- Closes the upper rear of a grill cart, behind the firebox, and keeps the cart from leaning sideways; the front has only doors.
- Datum: middle of the cart's lower edge, z up.
- Side flanges: rear faces in one plane, from x = ±325 to ±355, with pilot holes for 4.2 mm sheet screws at x = ±338, z = 590, 705 and 820.
- Height free: z = 562 to 847. Inside, the firebox's rear lies 15 mm ahead of the flange plane.
- A G1/2 gas inlet comes through at x = 290, z = 635; its hose nut is 30 mm across corners.
- The light switch's leads pass through a grommet for a 12 mm hole at (-312, 600). M5 clips hold the lamps' leads at (-278.5, 720) and (-183.5, 815).
- Vents: 40 cm² or more.
- Sideways load: 100 kg tilted 15 degrees, about 250 N.
- Rain and heat; 2,000 a year.

As a shear panel this piece works lightly. The top screw on each side takes about half of the 250 N, so it bears on the sheet with 125 / (4.2 x 1) = 30 MPa at 1 mm. So 1 mm stainless 304 is enough, and it needs no paint.

A flat sheet this thin would drum and wave. Its top and bottom edges are therefore folded 12 mm inward. The lips are 640 mm long and fit between the side flanges with 5 mm to spare at each end; they stop 4 mm short of the firebox.

The sheet is punched on a turret and folded on a brake. Eight slots of 82 x 8 mm, all from one punch, give 51 cm². The gas inlet gets a 50 mm hole, which leaves 10 mm round the corners of the hose nut. The screw holes are 4.5 mm, for clearance on the 4.2 mm screws.

The model, in CadQuery:

```python
"""Upper rear panel."""

import cadquery as cq

WIDTH, CART_H = 710, 847
THIN, SHEET = 1, 1.2  # gauges; every inside bend radius equals its gauge
RELIEF = 2.5  # corner reliefs, in gauges from the outer faces
CLEAR = 4.5
BOLT_HOLE = 5.5
HANDS = (-1, 1)  # left, right
SIDE_FLANGE = 30
PANEL_LIP = 12
CART_SCREW_X = 338
VENT, VENT_PITCH, VENT_BANDS = (82, 8), (120, 29), (156, 410, 696)
UPPER_REAR = (563, 845)
REAR_VENT_PITCH = 135
INLET_HOLE = 50
REAR_GROMMET, GROMMET_HOLE = (-312, 600), 12
REAR_CLIPS = [(-290, 465), (-290, 720), (-195, 815)]
CLIP_ARM = 11.5
KNOB_Z = -168
VALVE_DROP = 45
PIPE_X = 290
PIPE_Z = KNOB_Z - VALVE_DROP
UPPER_REAR_SCREW_Z = (590, 705, 820)

bottom, top = UPPER_REAR
middle = (bottom + top) / 2
height = top - bottom
flange_width = WIDTH - 2 * SIDE_FLANGE - 10

# Sheet with a lip bent forward at the bottom and the top
inside = (
    cq.Workplane("XY", origin=(0, -PANEL_LIP / 2, middle))
    .box(flange_width, PANEL_LIP, height - 2 * THIN)
    .edges("|X and >Y")
    .fillet(THIN)
)
panel = (
    cq.Workplane("XY", origin=(0, THIN - PANEL_LIP / 2, middle))
    .box(flange_width, PANEL_LIP, height)
    .edges("|X and >Y")
    .fillet(2 * THIN)
    .cut(inside)
)

# Flat sides, relieved at the corners
panel = panel.union(
    cq.Workplane("XY", origin=(0, THIN / 2, middle))
    .box(WIDTH - 4 * THIN, THIN, height - 2 * RELIEF * THIN)
)

# Vents
panel = (
    panel.copyWorkplane(cq.Workplane("XZ", origin=(0, 0, VENT_BANDS[2])))
    .rarray(REAR_VENT_PITCH, VENT_PITCH[1], 4, 2)
    .slot2D(*VENT)
    .cutBlind(-THIN)
)

# Holes for the screws, the upper clips, the inlet and the grommet
panel = (
    panel.copyWorkplane(cq.Workplane("XZ"))
    .pushPoints([(h * CART_SCREW_X, z) for h in HANDS for z in UPPER_REAR_SCREW_Z])
    .hole(CLEAR)
    .copyWorkplane(cq.Workplane("XZ"))
    .pushPoints([(x + CLIP_ARM, z) for x, z in REAR_CLIPS[1:]])
    .hole(BOLT_HOLE)
    .copyWorkplane(cq.Workplane("XZ"))
    .pushPoints([(PIPE_X, CART_H + SHEET + PIPE_Z)])
    .hole(INLET_HOLE)
    .copyWorkplane(cq.Workplane("XZ"))
    .pushPoints([REAR_GROMMET])
    .hole(GROMMET_HOLE)
)

result = panel
```
